- Job: on a controller's front panel, keep the light of each of 17 indicator lamps out of its neighbours' light pipes.
- Place: between the panel's flat back and the lamp circuit board, 8 mm apart. The board screws down onto standoffs and must seat on them fully.
- Datum: centre of the left standoff, seen from the front; x to the right. Standoffs and lamps share one line.
- Standoffs, 4.2 mm diameter: x = 0, 56, 139.6, 181.1 and 222.7 mm.
- Lamps: five from x = -6.9 mm and twelve from x = 63.4 mm, all at 13.85 mm pitch.
- In front of each lamp, a 3.1 mm light pipe stands 1.2 mm out of the panel's back.
- Room: x = -22.7 to 229.1 mm, 7.9 mm below the line and 8.8 mm above it.
- It touches live low-voltage circuitry and carries only its own weight.
- Cleanroom air, 10 to 40 °C.
- 200 a year.

Seventeen lamps and five standoffs stand in one row, so a single drilled bar can separate the lamps and be held by the standoffs, without screws of its own.

I use black acetal: it stops light, insulates where it touches the board and drills cleanly. At 200 a year a mould would not pay, so bar is sawn to 238 mm, faced to thickness and drilled on the mill.

All 22 holes are 5 mm, so one drill makes them. Acetal grows 222.7 mm x 0.00011 x 30 K = 0.7 mm between the end standoffs, and the holes give 5 - 4.2 = 0.8 mm. Holes of 4.5 mm would give 0.3 mm and bind. Around each 3.1 mm light pipe 0.95 mm stays free, more than the 0.4 mm that the bar can shift.

The thinnest wall between holes is 6.9 - 5 = 1.9 mm. The 10 mm width leaves 2.5 mm beside each hole.

At 7.7 mm thick, the bar has 0.3 mm of play, so the board seats on its standoffs and not on the baffle.

CAD program (FreeCAD, mm):

```python
"""Lamp baffle, seen from the front: x to the right, y up, z from the lamp board toward the panel.

The origin is at the panel's middle, so the left standoff, the brief's datum, is at x = -96.1, y = -12.1.
The sixth standoff, at y = 10, stands clear of the bar and gets no hole.
"""

import FreeCAD as App
import Part
from FreeCAD import Vector

CELL_PITCH = 13.85
CELL_Y = -12.1
STATUS_X = [-103 + i * CELL_PITCH for i in range(5)]
FUNCTION_X = [-28.1 + i * CELL_PITCH for i in range(12)]
LAMP_CELL_D = 5
LAMPS = [(x, CELL_Y) for x in STATUS_X] + [(x - 4.6, CELL_Y) for x in FUNCTION_X]
PANEL_POSTS = [(x, CELL_Y) for x in (-96.1, -40.1, 43.5, 85, 126.6)] + [(-40.1, 10)]
BAFFLE_X, BAFFLE_L, BAFFLE_W, BAFFLE_T = 12, 238, 10, 7.7
BAFFLE_HOLES = sorted(at for at in LAMPS + PANEL_POSTS if at[1] == CELL_Y)


def cylinders(places, d, z, height):
    return [Part.makeCylinder(d / 2, height, Vector(x, y, z)) for x, y in places]


baffle = Part.makeBox(
    BAFFLE_L, BAFFLE_W, BAFFLE_T,
    Vector(BAFFLE_X - BAFFLE_L / 2, CELL_Y - BAFFLE_W / 2, 0),
)

result = baffle.cut(cylinders(BAFFLE_HOLES, LAMP_CELL_D, -1, BAFFLE_T + 2))
Part.show(result)
```
